A robot arm of about 34 kg stands on a steel table whose threads don't suit its foot. Design the piece between them. Datum: the arm's vertical axis, X across the table.
- Table: six M8 threads at X ±100 and Y 95, -95 and -285, usable to 10 mm depth.
- Table pins, 6 mm: at (115, 100) and (-115, -290).
- Foot: 220 mm across, flat, with four M8 screws on a 192 mm circle at 45° to X. They reach 16 mm below the foot.
- Foot pins: two, 6 mm, at X ±89, standing 8 mm up into the foot.
- Load: 500 N m tipping in any direction, and 350 N m about the axis.
- The top gets splashed and wiped, so no screw head may stand proud.
- Free table area: 300 x 500 mm.
- 200 a year.

The piece has to hold two screw patterns and stay flat, so it is a plain plate, milled from 6061-T6 and polished for wiping. It measures 250 x 440 mm, which leaves 25 mm outside the screw columns and 10 mm from the table pins' centres to the long edges.

The foot's screws need 16 mm of thread, and 20 mm of thickness gives it with the holes tapped through. When the foot tips about its edge, its far screws take about 1.5 kN each at most, which is little for M8 in that depth.

The table screws sit in counterbores 15 mm wide and 9 mm deep. The 8 mm heads end 1 mm below the surface with 11 mm of plate under them, and an M8 x 20 screw then enters the table by 9 mm. The foot's pin holes are blind, 8 mm deep, so the pins can't drop through. The table's pin holes go right through. They lie 453 mm apart, and over that length 10 degrees of warming alone shifts aluminium against steel by 0.05 mm. Two round 6 mm holes would leave 6 mm pins no play, so the plate could jam on them or not go on at all. The hole at (115, 100) is therefore 6.03 mm and centres the plate, and the one at (-115, -290) is a slot 6.03 mm wide and 8 mm long that points at the first and only keeps the plate from turning. The top edge has a 1 mm chamfer and the hole mouths 0.5 mm.

CAD program (build123d, mm):

```python
"""Adapter plate."""

import math
from collections import namedtuple
from build123d import *

LEAD_IN = 0.5
PLATE_W, PLATE_L, PLATE_T, PLATE_Y, PLATE_CORNER = 250, 440, 20, -95, 4
PLATE_SCREW_PITCH = (200, 190)
PLATE_SCREW_SINK = 9
PLATE_PIN = (115, 195)  # a dowel hole and a slot at opposite corners, from the plate's middle
PLATE_PIN_HOLE, PLATE_PIN_SLOT = 6.03, 8  # the hole centres the plate on one table pin; the slot, as wide and so long, clocks it on the other
FOOT_SCREW_R = 96
FOOT_DOWEL_R = 89
THREAD_PITCH = {2: 0.4, 2.5: 0.45, 3: 0.5, 4: 0.7, 5: 0.8, 6: 1, 8: 1.25}
CLEARANCE = {2: 2.4, 2.5: 2.9, 3: 3.4, 4: 4.5, 5: 5.5, 6: 6.6, 8: 9}
UP, DOWN = (Align.CENTER, Align.CENTER, Align.MIN), (Align.CENTER, Align.CENTER, Align.MAX)
FLIP = Rot(180, 0, 0)
Holes = namedtuple("Holes", "kind d depth places")


def polar(r, angle):
    return r * math.cos(math.radians(angle)), r * math.sin(math.radians(angle))


def circle(r, count, z=0, start=0, frame=Pos(), flip=False):
    return [frame * Pos(*polar(r, start + 360 * k / count), z) * (FLIP if flip else Pos()) for k in range(count)]


def drill(*patterns):
    """Cuts hole patterns into the part that is being built."""
    for kind, d, depth, places in patterns:
        with Locations(*(p * Pos(0, 0, -depth) for p in places)):
            Cylinder((CLEARANCE[d] if kind == "sunk" else d) / 2, depth + 0.3, align=UP, mode=Mode.SUBTRACT)
            if kind in ("blind tap", "sunk tap"):
                Cylinder((d - THREAD_PITCH[d]) / 2, 3 * THREAD_PITCH[d], align=DOWN, mode=Mode.SUBTRACT)
        if kind == "sunk":
            with Locations(*(p * Pos(0, 0, 1) for p in places)):
                Cone(d / 2, 1.12 * d + 1.2, 0.62 * d + 1.2, align=DOWN, mode=Mode.SUBTRACT)
        if kind == "sunk tap":
            with Locations(*places):
                Cylinder(1.12 * d + 0.2, 1, align=UP, mode=Mode.SUBTRACT)
                Cone(d / 2, 1.12 * d + 0.2, 0.62 * d + 0.2, align=DOWN, mode=Mode.SUBTRACT)


def adapter_plate_holes():
    table = [Pos(x * PLATE_SCREW_PITCH[0] / 2, PLATE_Y + y * PLATE_SCREW_PITCH[1], PLATE_T) for x in (-1, 1) for y in (-1, 0, 1)]
    return [Holes("drill", CLEARANCE[8], PLATE_T, table), Holes("flat", 15, PLATE_SCREW_SINK, table), Holes("tap", 8, PLATE_T, circle(FOOT_SCREW_R, 4, PLATE_T, 45)),
            Holes("blind ream", 6, 8, circle(FOOT_DOWEL_R, 2, PLATE_T)),
            Holes("ream", PLATE_PIN_HOLE, PLATE_T, [Pos(PLATE_PIN[0], PLATE_Y + PLATE_PIN[1], PLATE_T)])]


with BuildPart() as plate:
    with BuildSketch(), Locations((0, PLATE_Y)):
        RectangleRounded(PLATE_W, PLATE_L, PLATE_CORNER)
    extrude(amount=PLATE_T)
    chamfer(plate.edges().group_by(Axis.Z)[-1], 1)
    drill(*adapter_plate_holes())
    with BuildSketch(), Locations((-PLATE_PIN[0], PLATE_Y - PLATE_PIN[1])):  # the slot points at the other pin
        SlotOverall(PLATE_PIN_SLOT, PLATE_PIN_HOLE, rotation=math.degrees(math.atan2(PLATE_PIN[1], PLATE_PIN[0])))
    extrude(amount=PLATE_T, mode=Mode.SUBTRACT)
    chamfer([edge for rim in plate.faces().sort_by(Axis.Z)[-1].inner_wires() for edge in rim.edges()], LEAD_IN)

result = plate.part
```
